- One of two pins on which a food warmer's lid turns; 4,800 a year.
- Datum: the outer face of the lid's arm (mm).
- Inward: arm and lid panel, together 4.2 thick, with a 10.2 hole. The pin is fixed there for good, and nothing may stand out inside the lid.
- Outward, in order: a friction bush (12.2 bore, 6 thick under the next piece), a hinge plate (3), a thrust washer (1.5), two disc springs (12.2 bore, 1.6 high each when free), an M8 washer (3) and a thin M8 nut (4).
- The springs must end up 1.0 high each, which gives 530 N, without anyone adjusting them.
- Radial load: 460 N at the hinge plate.
- Room: 24 outward, so that the lid can be lifted out.
- Hot steam and detergent.

The spring force has to come out right without a torque setting, so the pin itself measures the squeeze. Its 12 mm shank ends in a shoulder 6 + 3 + 1.5 + 2 x 1.0 = 12.5 mm from the arm. The washer and nut are tightened hard against it, and the springs are left 1.0 mm each.

I turn the pin from stainless 304 bar, which suits the steam and welds to the lid. A 10 mm spigot, 4.2 mm long, fills arm and panel and is welded flush from inside. The step to 12 mm seats on the arm.

The M8 end is 9 mm long: 3 for the washer, 4 for the nut, 2 to spare. The thread's run-out hides under the washer. The pin reaches out 21.5 mm, inside the limit.

The radial load acts about 7.5 mm from the arm: 460 x 7.5 / 98 = 35 MPa in the spigot.

CAD program (FreeCAD, mm):

```python
"""Pivot pin."""

import FreeCAD as App
import Part
from FreeCAD import Vector

M8 = 8
END_T = 1.2
PLATE_T = 3
PIN_D = 12
PIN_SPIGOT = 10
PIN_THREAD = 9
BUSH_T = 6
THRUST_T = 1.5
DISC_FREE = 1.6
DISC_SQUEEZE = 0.6
DISC_H = DISC_FREE - DISC_SQUEEZE
PIN_SHOULDER = BUSH_T + PLATE_T + THRUST_T + 2 * DISC_H

spigot = Part.makeCylinder(PIN_SPIGOT / 2, PLATE_T + END_T, Vector(0, 0, -(PLATE_T + END_T)))
shoulder = Part.makeCylinder(PIN_D / 2, PIN_SHOULDER)
thread = Part.makeCylinder(M8 / 2, PIN_THREAD, Vector(0, 0, PIN_SHOULDER))
thread_end = max(thread.Edges, key=lambda e: e.CenterOfMass.z)
thread = thread.makeChamfer(1, [thread_end])

pin = shoulder.multiFuse([spigot, thread]).removeSplitter()

result = pin
Part.show(result)
```
